A hand opening in a robot's cast lower arm gives access to the cables and an earth screw inside. It needs a lid.

- Opening: 70 × 134 mm, corners 14 mm.
- Milled land round it: 105 × 169 mm, on the same centre.
- Threads in the land: four M5 at ±43 and ±75 mm from the centre.
- No load beyond a knock in passing; the arm swings at up to 170°/s.
- Indoor hall with dust; the lid is visible and matches the painted arm.
- Opened only for service.
- Quantity: 400 a year.

Nothing bears on this lid, so a flat piece of 2 mm DC01 does the job. It is cut by laser, tumbled to take the burr off and painted with the arm's colour.

At 102 × 166 mm it laps the opening by 16 mm on every side and stops about 1.5 mm short of the land's edge, so a little misplacement does not show as an overhang. The four 5.5 mm holes then lie 8 mm from the edges. Corners are rounded 5 mm so that they do not catch a sleeve.

The model, in FreeCAD:

```python
"""Arm cover."""

import FreeCAD as App
import Part
from FreeCAD import Vector


def grid(us, vs):
    return tuple((u, v) for u in us for v in vs)


CLEAR = {3: 3.4, 4: 4.5, 5: 5.5, 6: 6.6, 8: 9, 10: 11, 12: 13.5, 14: 15.5}
ARM_COVER = (102, 166)
ARM_COVER_SCREWS = grid((-43, 43), (-75, 75))


def plate(wide, long, radius, thick, d, points):
    """A flat blank with rounded corners and holes of diameter d at the points."""
    blank = Part.makeBox(wide, long, thick, Vector(-wide / 2, -long / 2, 0))
    corners = [e for e in blank.Edges if e.BoundBox.ZLength > thick / 2]
    blank = blank.makeFillet(radius, corners)
    holes = [Part.makeCylinder(d / 2, thick + 2, Vector(u, v, -1)) for u, v in points]
    return blank.cut(holes)


wide, long = ARM_COVER
cover = plate(wide, long, 5, 2, CLEAR[5], ARM_COVER_SCREWS)

result = cover
Part.show(result)
```
